One finger must free a locked pair of pliers with this lever. Positions in mm are from the rear end of the tool's screw axis, y forward, x toward the palm, tool locked.

It turns on a 3 mm pin at (-22.5, 90.5) inside the moving handle, a channel 5.01 mm wide there and about 10 mm at its rear end, y = 23. The channel's inside back runs through (-38, 21), (-35, 41), (-32, 62) and (-30, 81).

A link, 4.76 mm thick, rests on the lever. Its edge runs from (-12.2, 75.1) to (-19.4, 95.9) and presses with up to 290 N. Lifting the lever's free end toward the palm by no more than 35° must turn the link 12° away from the handle. Give the finger as much leverage as fits, but don't reach behind y = 0.

It is used in damp workshops, sometimes with gloves. 100,000 a year.

The finger's force is multiplied by the ratio of two arms. The free end reaches back to about y = 9, 83 mm from the pin, and the hump that pries on the link ends about 17 mm behind the pin. That is a leverage near 5 to 1.

I press the lever as a narrow channel from 1.21 mm S355 strip, which is stiff for its mass and cheap in a die. At the pin it is 4.76 mm wide, as wide as the link is thick, so both walls carry the link's edge. This also leaves 0.25 mm of side play in the handle. The hump rubs under load, so the piece is case hardened. It is then nickel plated, as bare steel would rust in a damp workshop.

In the locked position the hump lies along the link's edge with 0.1 mm to spare, and serves as its stop. The back follows the handle's curve, and the tail widens to about 9 mm where the finger lifts it.

CAD program (FreeCAD, mm):

```python
"""Release lever."""

import FreeCAD as App
import Part
from FreeCAD import Vector
import math

C = (-20.7, 116)
D = (-22.5, 90.5)
P = (0, 56)  # centre of the link's tail
THROUGH = 20  # more than any piece is thick
PLAY = 0.1
LEVER_PIVOT = (3, 2.4, (5, 1.5), (4, 1))
LEVER_HOLE = LEVER_PIVOT[0] + PLAY
LINK_AT = App.Placement(
    Vector(*P, 0),
    App.Rotation(Vector(0, 0, 1), math.degrees(math.atan2(P[0] - C[0], C[1] - P[1]))),
)
LINK_T = 4.76
LINK_HALF = 5.3
LEVER_SHEET = 1.21  # gauge
LEVER_W = LINK_T
HUMP = [(-LINK_HALF - 0.1, 22, 1), (-LINK_HALF - 0.1, 44, 3)]  # on LINK_AT
LEVER_BACK = [[(6, -45.5, 9), (23.5, -37.5, 8.5), (42, -33, 7), (60, -30.5, 5.5), (76, -29, LEVER_W)],
              [(76, -29, LEVER_W), (102, -27, LEVER_W)]]
LEVER_RIM = [(-46, 97.5, 0), (-46, 11.5, 0), (-38.5, 7.5, 3), (-24.5, 39, 120), (-20, 70.5, 11)]


def rounded(corners):
    """A face from corners (x, y, radius)."""
    points = [Vector(x, y, 0) for x, y, radius in corners]
    bends = []
    for i, (x, y, radius) in enumerate(corners):
        corner = points[i]
        before = (points[i - 1] - corner).normalize()
        after = (points[(i + 1) % len(points)] - corner).normalize()
        half = before.getAngle(after) / 2
        reach = radius / math.tan(half)
        inward = (before + after).normalize()
        middle = corner + inward * (radius / math.sin(half) - radius)
        bends.append((corner + before * reach, middle, corner + after * reach))
    edges = []
    for i, (start, middle, end) in enumerate(bends):
        edges.append(Part.LineSegment(bends[i - 1][2], start).toShape())
        if corners[i][2]:
            edges.append(Part.Arc(start, middle, end).toShape())
    return Part.Face(Part.Wire(edges))


def placed(frame, corners):
    """Corners that are given on a frame."""
    points = [(frame.multVec(Vector(x, y, 0)), radius) for x, y, radius in corners]
    return [(point.x, point.y, radius) for point, radius in points]


def section(y, back, width, wall=0, depth=50):
    """A round-backed section that reaches toward the other handle; with wall, the room inside it."""
    r = width / 2 - wall
    x1 = back + width / 2
    x2 = back + depth - width / 2
    p1, p2 = Vector(x1, y, r), Vector(x2, y, r)
    p3, p4 = Vector(x2, y, -r), Vector(x1, y, -r)
    return Part.Wire([
        Part.LineSegment(p1, p2).toShape(),
        Part.Arc(p2, Vector(x2 + r, y, 0), p3).toShape(),
        Part.LineSegment(p3, p4).toShape(),
        Part.Arc(p4, Vector(x1 - r, y, 0), p1).toShape(),
    ])


def trough(runs, wall=0):
    lofts = [
        Part.makeLoft([section(*row, wall) for row in rows], True, False, False, 8)
        for rows in runs
    ]
    return lofts[0].multiFuse(lofts[1:])


def channel(runs, rim, wall):
    """Sheet pressed to a U and trimmed to its rim."""
    trim = rounded(rim).translated(Vector(0, 0, -THROUGH)).extrude(Vector(0, 0, 2 * THROUGH))
    return trough(runs).cut(trough(runs, wall)).common(trim)


lever = channel(LEVER_BACK, LEVER_RIM + placed(LINK_AT, HUMP), LEVER_SHEET)
lever = lever.cut(Part.makeCylinder(LEVER_HOLE / 2, 2 * THROUGH, Vector(*D, -THROUGH)))

result = lever
Part.show(result)
```
